Output half of a robot joint reducer, turned by three cranks. Depths run from its output face; angles from crank 1.

- Driven link: 80 mm spigot under 3 mm long; M12 screws on a 140 mm circle at 60°, 180°, 300° and 16° either side, and on 102 mm at 60°, 180°, 300°; 6 mm dowel at radius 60.5, −52°.
- Cranks: radius 47.5 at 0°, 120°, 240°. Each has a 74.3 mm gear at depths 8 to 15, a 42 mm bearing cup pushed forward, its back at 27.2, and rollers sweeping 47 mm from 43.5 on.
- Central pinion, 25.8 mm.
- Main bearing 155 × 18, depths 26 to 44; seal lip on 182 mm ahead of it.
- Two orbiting discs (1.5 mm), guided between depths 44 and 68.2, with openings midway between cranks: radii 28 to 65, 45° plus 2 mm each side.
- A removable rear flange at 68.2 must always return to the same place; 2,695 N m crosses there.
- 5,000 a year.

The rear flange can only be reached through the discs' openings, so three pillars are forged in one with the plate. They span radii 30 to 63 and 45°, and keep 0.5 mm from the orbiting discs, just enough for a 0.5 mm fillet at their root. Their 24.2 mm height sets the discs' guide gap.

Each pillar end has two M12 threads, 23 mm deep, and a reamed hole for a 10 mm dowel. The dowels sit at radii 38, 39 and 39, so the flange closes one way only. Carrier and flange are a numbered pair: dowel holes are reamed, and crank bores and main bearing seats ground, through both. Tempered 42CrMo4 suits threads for class 12.9 screws.

The gear pockets, 80 mm wide and 16 deep, leave 2.9 mm round the gears and 2.7 mm of wall to the nearest link thread. Between them stand three noses with the link's threads and pilot.

A circlip groove behind each cup takes its thrust, so the crank bore can be ground straight through. A 48 mm recess, 1 mm deep, clears the rollers. The seal land and the bearing seat are ground.

CAD program (FreeCAD, mm):

```python
"""Carrier."""

import math
import FreeCAD as App
import Part
from FreeCAD import Vector

CRANKS = 3
CRANK_R = 47.5
DISC_W = 12
PIN_L = 2 * DISC_W
END_PLAY = 0.2  # of the discs between carrier and hold flange, and of the pins between the main bearings' outer rings
STAND_BACK = 0.5  # inner rings and crank washers keep clear of discs and pins, whatever spacer and shims are fitted
RING_Z = -44
RING_W = PIN_L + END_PLAY
RING_REAR_Z = RING_Z - RING_W
MAIN_BORE = 155
MAIN_W = 18
TAPER_OD = 42
TAPER_T = 15
MAIN_SEAT_D = MAIN_BORE + 0.02
CUP_SEAT_D = TAPER_OD - 0.03
WASHER_T = 1.3
CAGE_ROOM_D, CAGE_ROOM = 48, 1  # round each crank in carrier and hold flange, for the orbiting roller set
ECCENTRIC_Z = RING_Z + STAND_BACK
FRONT_CUP_Z = ECCENTRIC_Z + WASHER_T + TAPER_T
BORE_CLIP_T, BORE_CLIP_GROOVE_D, BORE_CLIP_SLOT = 1.75, 44.5, 1.85
FRONT_GROOVE_Z = FRONT_CUP_Z + BORE_CLIP_T  # upper walls; each clip bears on the wall away from its cup
CARRIER_D = 182
POCKET_D, POCKET_DEPTH, POCKET_EDGE = 80, 16, 0.3
REGISTER_D, REGISTER_DEPTH = 80, 3  # pilot 80 H7 for the driven link
NOSE_D = 68
CENTRE_BORE_D = 43
TAP_D, TAP_SINK_D = 12, 13.2  # M12 for the driven link
TAP_DEPTH = 18
TAP_OUTER_R, TAP_INNER_R, TAP_STEP = 70, 51, 16
LOCATOR_D, LOCATOR_R, LOCATOR_ANGLE = 6, 60.5, -52  # for a dowel 6 m6, ISO 8734
LOCATOR_DEPTH = 12
SHOULDER_Z = RING_Z + MAIN_W
PLATE_Z, PILLAR_END_Z = RING_Z, RING_REAR_Z  # the faces of carrier and hold flange guide the discs, a pillar's height apart
PILLAR_INNER_R, PILLAR_OUTER_R, PILLAR_SPAN, PILLAR_CORNER = 30, 63, 45, 10  # they leave the discs a rim 12.5 deep
PILLAR_FILLET = 0.5
CRANK_ANGLES = [k * 360 / CRANKS for k in range(CRANKS)]
PILLAR_ANGLES = [angle + 180 / CRANKS for angle in CRANK_ANGLES]
SCREW_D = 12
SCREW_R, SCREW_ANGLE, SCREW_THREAD_DEPTH = 53, 11, 23
DOWEL_D = 10
DOWEL_DEPTH = 14
DOWEL_RADII = 38, 39, 39  # one stands off the circle, so that the pair closes only as it was ground
DOWEL_SEAT_D = DOWEL_D - 0.012
EDGE = 0.5  # chamfer on edges and mouths
LEAD = 1  # length of the lead-in of seats
RELIEF_W, RELIEF_DEPTH, RELIEF_R = 1.2, 0.3, 0.5  # the wheel's run-out at ground shoulders
THREAD_PITCH = {6: 1, 10: 1.5, 12: 1.75}  # ISO 261
ORIGIN, Z_AXIS = Vector(0, 0, 0), Vector(0, 0, 1)


def polar(radius, angle):
    return radius * math.cos(math.radians(angle)), radius * math.sin(math.radians(angle))


CRANK_PLACES = [polar(CRANK_R, angle) for angle in CRANK_ANGLES]
TAP_PLACES = [polar(radius, angle + step) for angle in PILLAR_ANGLES
              for radius, step in ((TAP_INNER_R, 0), (TAP_OUTER_R, -TAP_STEP), (TAP_OUTER_R, 0), (TAP_OUTER_R, TAP_STEP))]
LOCATOR_PLACE = polar(LOCATOR_R, LOCATOR_ANGLE)
SCREW_PLACES = [polar(SCREW_R, angle + side * SCREW_ANGLE) for angle in PILLAR_ANGLES for side in (-1, 1)]
DOWEL_PLACES = [polar(radius, angle) for radius, angle in zip(DOWEL_RADII, PILLAR_ANGLES)]


def half_section(*corners):
    """A face to revolve about z, through corners (radius, z); a third number rounds that corner, which must be square."""
    points = [Vector(corner[0], 0, corner[1]) for corner in corners]
    count = len(points)
    edges, ends = [], []
    for k, corner in enumerate(corners):
        start = end = points[k]
        if len(corner) == 3:
            rounding = corner[2]
            back = (points[k - 1] - points[k]).normalize()
            onward = (points[(k + 1) % count] - points[k]).normalize()
            start = points[k] + back * rounding
            end = points[k] + onward * rounding
            middle = points[k] + (back + onward) * (rounding * (1 - math.sqrt(0.5)))
            edges.append(Part.Arc(start, middle, end).toShape())
        ends.append((start, end))
    for k in range(count):
        edges.append(Part.makeLine(ends[k - 1][1], ends[k][0]))
    return Part.Face(Part.Wire(Part.sortEdges(edges)[0]))


def tapped_hole(d, depth):
    """Half section of a blind thread below z = 0: countersink, thread, and the tap drill's run-on and point."""
    pitch = THREAD_PITCH[d]
    sink, core, drilled = (TAP_SINK_D - TAP_D) / 2, round(d - pitch - 0.01, 1) / 2, depth + 3 * pitch
    return [(0, 0), (d / 2 + sink, 0), (d / 2, -sink), (d / 2, -depth), (core, -depth), (core, -drilled), (0, -drilled - drill_point(2 * core))]


def reamed_hole(d, depth):
    """Half section of a blind dowel hole below z = 0, with its drill's run-on and point."""
    core, drilled = round(d - 0.2, 1) / 2, depth + 1
    return [(0, 0), (d / 2 + 0.3, 0), (d / 2, -0.3), (d / 2, -depth), (core, -depth), (core, -drilled), (0, -drilled - drill_point(2 * core))]


def drill_point(d, angle=140):
    return d / 2 / math.tan(math.radians(angle / 2))


def relief(radius, z, toward, into):
    """Corners of the undercut where a seat meets its shoulder at z, from the seat on. toward: the seat's way along z; into: the metal's way along the radius."""
    floor = radius + into * RELIEF_DEPTH
    return [(radius, z + toward * RELIEF_W), (floor, z + toward * RELIEF_W / 2), (floor, z, RELIEF_R)]


def make_pillars():
    """The three pillars, each a ring sector with round corners."""
    height = PLATE_Z - PILLAR_END_Z
    base = Vector(0, 0, PILLAR_END_Z)
    sector = Part.makeCylinder(PILLAR_OUTER_R, height, base, Z_AXIS, PILLAR_SPAN)
    sector = sector.cut(Part.makeCylinder(PILLAR_INNER_R, height, base))
    upright = [e for e in sector.Edges if abs(e.BoundBox.ZLength - height) < 0.01]
    one = sector.makeFillet(PILLAR_CORNER, upright)
    return [one.rotated(ORIGIN, Z_AXIS, angle - PILLAR_SPAN / 2) for angle in PILLAR_ANGLES]


CARRIER_OUTSIDE = [
    (CARRIER_D / 2 - EDGE, 0), (CARRIER_D / 2, -1.5 * LEAD), (CARRIER_D / 2, SHOULDER_Z + EDGE),
    (CARRIER_D / 2 - EDGE, SHOULDER_Z), *relief(MAIN_SEAT_D / 2, SHOULDER_Z, -1, -1)[::-1],
    (MAIN_SEAT_D / 2, PLATE_Z + LEAD), (MAIN_SEAT_D / 2 - EDGE, PLATE_Z)]
CARRIER_INSIDE = [
    (REGISTER_D / 2 + EDGE, 0), (REGISTER_D / 2, -EDGE), (REGISTER_D / 2, -REGISTER_DEPTH), (NOSE_D / 2, -REGISTER_DEPTH),
    (NOSE_D / 2, -POCKET_DEPTH), (CENTRE_BORE_D / 2, -POCKET_DEPTH), (CENTRE_BORE_D / 2, PLATE_Z)]


def crank_bore(top, bottom, groove_top):
    """Half section of a seat for a taper bearing's cup, with lead-ins and the groove for its circlip."""
    r, groove_r, groove_bottom = CUP_SEAT_D / 2, BORE_CLIP_GROOVE_D / 2, groove_top - BORE_CLIP_SLOT
    return [(0, top), (r + EDGE, top), (r, top - EDGE), (r, groove_top), (groove_r, groove_top), (groove_r, groove_bottom),
            (r, groove_bottom), (r, bottom + EDGE), (r + EDGE, bottom), (0, bottom)]


def cutter(corners):
    """The solid of a hole, to be subtracted at its places."""
    return half_section(*corners).revolve(ORIGIN, Z_AXIS, 360)


def placed(shape, places, z=0):
    """Copies of shape at places (x, y), raised by z."""
    return [shape.translated(Vector(x, y, z)) for x, y in places]


def upturned(shape):
    return shape.rotated(ORIGIN, Vector(1, 0, 0), 180)


pocket = cutter([(0, 0), (POCKET_D / 2 + POCKET_EDGE, 0), (POCKET_D / 2, -POCKET_EDGE), (POCKET_D / 2, -POCKET_DEPTH), (0, -POCKET_DEPTH)])
bore = cutter(crank_bore(-POCKET_DEPTH, PLATE_Z + CAGE_ROOM, FRONT_GROOVE_Z))
link_thread, screw_thread = cutter(tapped_hole(TAP_D, TAP_DEPTH)), cutter(tapped_hole(SCREW_D, SCREW_THREAD_DEPTH))
locator, dowel_hole = cutter(reamed_hole(LOCATOR_D, LOCATOR_DEPTH)), cutter(reamed_hole(DOWEL_SEAT_D, DOWEL_DEPTH))
cage_room = Part.makeCylinder(CAGE_ROOM_D / 2, CAGE_ROOM)

carrier = half_section(*CARRIER_OUTSIDE, *reversed(CARRIER_INSIDE)).revolve(ORIGIN, Z_AXIS, 360)
carrier = carrier.multiFuse(make_pillars()).removeSplitter()
# the pillars' feet; the plate's own circles are centred on the axis
feet = [e for e in carrier.Edges
        if abs(e.CenterOfMass.z - PLATE_Z) < 0.01 and math.hypot(e.CenterOfMass.x, e.CenterOfMass.y) > CENTRE_BORE_D / 2]
carrier = carrier.makeFillet(PILLAR_FILLET, feet)
carrier = carrier.cut(placed(pocket, CRANK_PLACES))  # for the gears
carrier = carrier.cut(placed(bore, CRANK_PLACES))
carrier = carrier.cut(placed(cage_room, CRANK_PLACES, PLATE_Z))
carrier = carrier.cut(placed(link_thread, TAP_PLACES))
carrier = carrier.cut(placed(locator, [LOCATOR_PLACE]))
carrier = carrier.cut(placed(upturned(screw_thread), SCREW_PLACES, PILLAR_END_Z))
carrier = carrier.cut(placed(upturned(dowel_hole), DOWEL_PLACES, PILLAR_END_Z))

result = carrier.removeSplitter()
Part.show(result)
```
